Two linear rails lie one above the other on the front of a steel gantry beam and carry a cutting head. The beam's face is raw tube. Your part, one per rail, goes between face and rail, and must give the rail a true seat and a true edge.

The datum is the rail's centreline on the beam's face. The rail is 23 wide and 1,770 long, with 30 M6 screws at 60 pitch; 7 mm of each screw passes below the rail. The rail's seat lies 12 out from the face. Blocks running on the rail hang 6 clear of that seat, and reach 24 above and below the centreline.

A block pulls off the beam with up to 2.3 kN. The head's weight, 930 N, pushes the rails down along the face. The finished beam assembly fits our mill. 40 a year.

A raw tube can't line up two rails, but the finished beam fits the mill. So the pad is a mild steel flat, 1,770 x 40, welded on with stock to spare and milled afterwards. Both seats then come out in one plane, whatever the welding did.

Along the lower edge I leave a ledge 3 high. Its upper side lies 11.5 below the centreline, exactly half the rail's width. The rail is pushed down on it and is straight at once, and the head's weight rests on steel and not on screw friction. The blocks hang 6 off the seat, so they pass the ledge with 3 to spare.

Thirty M6 threads go right through the 12 mm, so the 7 mm of screw never meets the bottom of a hole. A block's 2.3 kN pull falls on one or two screws, well below what an M6 clamps with.

The part in build123d (millimetres):

```python
"""Y rail pad."""

from build123d import *

UP = (0, 0, 1)
RIGHT = (1, 0, 0)
BACK = (0, 1, 0)


def row(count, pitch, middle=0):
    return [middle + (k - (count - 1) / 2) * pitch for k in range(count)]


def grid(first, second):
    return [(a, b) for a in first for b in second]


def four(a, b):
    return grid((-a / 2, a / 2), (-b / 2, b / 2))


GUIDE_25 = dict(rail=(23, 22), block=(48, 84), height=40, bolts=four(35, 35), m=6, tap=8, pitch=60, seat=13)
PAD_T = 12
Y_RAIL_L = 1770
Y_RAIL_HOLES = 30
Y_PAD_W = 40
Y_LEDGE = 3


def at(x=0, y=0, z=0, way=UP, xdir=None):
    """A frame whose z points along way."""
    return Location(Plane((x, y, z), x_dir=xdir or (BACK if way[0] else RIGHT), z_dir=way))


def spots(way, level, points):
    """Frames on the face that looks along way; points give the other two coordinates in the order x, y, z."""
    axis = [abs(c) for c in way].index(1)
    return [at(*p[:axis], level, *p[axis:], way=way) for p in points]


def span(size):
    return size if isinstance(size, tuple) else (-size / 2, size / 2)


def block(x, y, z, mode=Mode.ADD):
    """A box; each size is a (from, to) pair or a width about the middle."""
    (x0, x1), (y0, y1), (z0, z1) = span(x), span(y), span(z)
    with Locations((x0, y0, z0)):
        Box(x1 - x0, y1 - y0, z1 - z0, align=Align.MIN, mode=mode)


def holes(frames, d, depth):
    with Locations(*frames):
        Cylinder(d / 2, depth, align=(Align.CENTER, Align.CENTER, Align.MAX), mode=Mode.SUBTRACT)


def through(points, d, t):
    holes(spots(UP, t, points), d, t)


def rail_holes(guide, count, middle=0):
    return row(count, guide["pitch"], middle)


with BuildPart() as p:
    block(Y_RAIL_L, Y_PAD_W, (0, PAD_T))
    block(Y_RAIL_L, (-Y_PAD_W / 2, -GUIDE_25["rail"][0] / 2), (PAD_T, PAD_T + Y_LEDGE))  # the ledge lines the rail up
    through(grid(rail_holes(GUIDE_25, Y_RAIL_HOLES), [0]), 6, PAD_T)

result = p.part
```
